Three servo motors drive a robot's wrist from above its elbow, and this piece holds them in line with their gears. Datum: roll axis, x rearward from the belt case's rear face, y across, z up.

- Motors: 130 square, 11 kg, 30 N m peak, pilot Ø110, four M8 on Ø145.
- Roll motor: face at x = 15, y 133, z −25. Its Ø72.5 pinion goes in with it.
- Bend motor: face at x = 15, y 137, z 111. Its Ø77 pulley goes in with it.
- Flange motor: face at x = 80, on the axis, behind a Ø55 coupling at x 2 to 56. The coupling's rear screw must be reachable from above at x = 47, y = −20, where its head looks up.
- Belt case: seven M8 bolts and two Ø8 dowels. Its O-ring, 82 x 3 round the roll motor's axis, seals on this piece's front face.
- The belt idler at y 48, z 87 is set with this piece in place.
- A sheet hood slips over the edge, with four M5 screws.

300 a year; light, as it rides on the elbow.

The three motor faces must be parallel and truly placed, so they belong on one casting. Aluminium A356 keeps it light. It is sand-cast from a plain pattern with 1.2° of draft.

The plate is about 14 mm thick, with raised pads milled to 15 mm for the two outer motors. The motor on the axis stands 65 mm further back, because its coupling has to fit in front of it. A square hollow lantern carries it there. A Ø12 hole in the lantern's top, at x = 47, y = −20, runs down into the bore and lets a key reach the head of the coupling's rear screw. A hole from −y at z = 20 would meet the screw's threaded end, and the coupling couldn't be clamped on the motor's shaft. The head faces −y only at z = −20, where the elbow's wall is in the way.

Each motor is centred by a bored Ø110 seat. The openings behind are sized by what the motors bring with them: about Ø75 for the pinion, which keeps a land for the seal in front, and about Ø91 for the pulley.

A further round hole, about Ø32, lets the idler be turned and clamped once the motors' plate is bolted on. Small ribs on two edges bear against the hood and hold its M5 threads.

CAD program (CadQuery, mm):

```python
"""Motor plate. The belt case's rear face, x = 0 in the brief, lies at x = -153 here; y and z are the same."""

import math
import cadquery as cq

STOCK = 3  # left on castings where they are machined
LEAD_IN = 0.5
DRAFT_ANGLE = 1.2
DRAFT = math.tan(math.radians(DRAFT_ANGLE))  # of castings from a plain pattern
SHEET = 1.9
RIM_PLAY = 1  # between a cast rim and its sheet box; pads at the screws are dressed to the box
PITCH = {5: 0.8, 8: 1.25}
TAP_DRILL = {5: 4.2, 8: 6.8}
CLEAR = {8: 9}


def toward(distance, degrees):
    return distance * math.cos(math.radians(degrees)), distance * math.sin(math.radians(degrees))


MOTOR_PILOT, MOTOR_CIRCLE = 110, 72.5  # diameter of the pilot, radius of the bolt circle
MOTOR_PLATE_X = -153
MOTOR_FACE_X = -138
FLANGE_MOTOR_X = -73
TUNNEL = 76
ROLL_MOTOR_ANGLE, BEND_MOTOR_ANGLE = -10.5, 39
ROLL_CENTRES = 2.5 * (81 + 27) / 2
ELBOW_BELT_CENTRES = 176
ELBOW_IDLER = (92, 37.3)
ROLL_MOTOR = toward(ROLL_CENTRES, ROLL_MOTOR_ANGLE)  # y, z
BEND_MOTOR = toward(ELBOW_BELT_CENTRES, BEND_MOTOR_ANGLE)
FLANGE_MOTOR = (0, 0)
WRIST_HOOD = [(-72, -101), (-72, 66), (55, 190), (215, 190), (304, 92), (304, -101)]  # y, z outside
CASE_BOLTS = [(10, 126), (58, 166), (224, 148), (284, 70), (284, -84), (218, -84), (222, 22)]  # y, z
CASE_DOWELS = [(34, 146), (252, -84)]
HOOD_TOP, HOOD_SIDE = 190 - SHEET, 304 - SHEET
HOOD_SCREW_X = MOTOR_PLATE_X + 7.5
TOP_SCREWS_Y, SIDE_SCREWS_Z = (110, 170), (-50, 40)
COUPLING_X, COUPLING_HUB, COUPLING_SCREW = MOTOR_PLATE_X + 2, 18, 19.5  # its front, the length of each hub and of the spider, its screws from the axis

front, back, lantern = MOTOR_PLATE_X - STOCK, MOTOR_FACE_X - 1, FLANGE_MOTOR_X + STOCK
above = STOCK + 0.5


def across(x):
    """The workplane at x, drawn in (y, z)."""
    return cq.Workplane("YZ", origin=(x, 0, 0))


def cored(radius, spot, start):
    """A cored hole that narrows by the draft from start to the front."""
    length = start - front
    return cq.Workplane(obj=cq.Solid.makeCone(radius, radius - length * DRAFT, length, cq.Vector(start, *spot), cq.Vector(-1, 0, 0)))


def spun(plane, spots, corners):
    """An outline in (radius, height), turned about the plane's normal at each spot."""
    tool = cq.Workplane("XZ").polyline(corners).close().revolve(360, (0, 0, 0), (0, 1, 0)).val()
    return plane.pushPoints(spots).eachpoint(lambda loc: tool.moved(loc), True)


def tapped(plane, spots, size, thread):
    """Tapped holes. Threads are plain, at the major diameter."""
    r, depth = TAP_DRILL[size] / 2, thread + 3 * PITCH[size]
    tip = depth + r * math.tan(math.radians(31))
    return spun(plane, spots, [(0, STOCK), (size / 2, STOCK), (size / 2, -thread), (r, -thread), (r, -depth), (0, -tip)])


# casting
plate = (
    across(front)
    .polyline(WRIST_HOOD)
    .close()
    .offset2D(-(SHEET + RIM_PLAY + 3))
    .offset2D(3)
    .extrude(back - front, taper=DRAFT_ANGLE)
)

# the hood bears on these ribs
sink = 4.5 * DRAFT - 6
ribs = [(y, HOOD_TOP + sink) for y in TOP_SCREWS_Y] + [(HOOD_SIDE + sink, z) for z in SIDE_SCREWS_Z]
for rib in ribs:
    plate = plate.union(across(front).pushPoints([rib]).rect(8, 8).offset2D(2).extrude(back - front, taper=DRAFT_ANGLE))

for motor in (ROLL_MOTOR, BEND_MOTOR):
    plate = plate.union(
        across(back).pushPoints([motor]).rect(102, 102).offset2D(10).extrude(MOTOR_FACE_X + STOCK - back, taper=DRAFT_ANGLE)
    )
plate = plate.union(across(back).pushPoints(CASE_BOLTS).circle(8.5).extrude(MOTOR_FACE_X - back, taper=DRAFT_ANGLE))

# lantern of the flange motor
plate = plate.union(across(back).rect(108, 108).offset2D(10).extrude(lantern - back, taper=DRAFT_ANGLE))

for d, motor in ((TUNNEL + 2, ROLL_MOTOR), (94, BEND_MOTOR), (94, FLANGE_MOTOR)):
    plate = plate.cut(cored(d / 2, motor, lantern))

# the idler is set through it
idler = toward(math.hypot(*ELBOW_IDLER), BEND_MOTOR_ANGLE + math.degrees(math.atan2(ELBOW_IDLER[1], ELBOW_IDLER[0])))
plate = plate.cut(cored(16, idler, MOTOR_FACE_X + STOCK))

# milled faces
plate = plate.cut(across(MOTOR_PLATE_X).center(115, 44).rect(380, 294).extrude(-above))
plate = plate.cut(across(FLANGE_MOTOR_X).rect(132, 132).extrude(above))
for motor in (ROLL_MOTOR, BEND_MOTOR):
    plate = plate.cut(across(MOTOR_FACE_X).center(*motor).rect(130, 130).extrude(above))

# motor seats and their screws
r = MOTOR_PILOT / 2
seat = [(0, above), (r + LEAD_IN, above), (r + LEAD_IN, 0), (r, -LEAD_IN), (r, -6), (0, -6)]
for x, motor in ((MOTOR_FACE_X, ROLL_MOTOR), (MOTOR_FACE_X, BEND_MOTOR), (FLANGE_MOTOR_X, FLANGE_MOTOR)):
    steps = [toward(MOTOR_CIRCLE, angle) for angle in (45, 135, 225, 315)]
    screws = [(motor[0] + y, motor[1] + z) for y, z in steps]
    plate = plate.cut(spun(across(x), [motor], seat))
    plate = plate.cut(tapped(across(x), screws, 8, 18))

# case bolts and dowels
plate = plate.cut(across(MOTOR_FACE_X).pushPoints(CASE_BOLTS).circle(CLEAR[8] / 2).extrude(-16))
plate = plate.cut(across(MOTOR_FACE_X).pushPoints(CASE_DOWELS).circle(8 / 2).extrude(-16))

# hood screws
plate = plate.cut(tapped(cq.Workplane("XY", origin=(0, 0, HOOD_TOP)), [(HOOD_SCREW_X, y) for y in TOP_SCREWS_Y], 5, 10))
plate = plate.cut(tapped(cq.Workplane("ZX", origin=(0, HOOD_SIDE, 0)), [(z, HOOD_SCREW_X) for z in SIDE_SCREWS_Z], 5, 10))

# for the key of the coupling's screw, whose head looks up
plate = plate.cut(
    cq.Workplane("XY", origin=(COUPLING_X + 2.5 * COUPLING_HUB, -COUPLING_SCREW, 63 + STOCK))
    .circle(12 / 2)
    .extrude(-(26 + STOCK))
)

result = plate
```
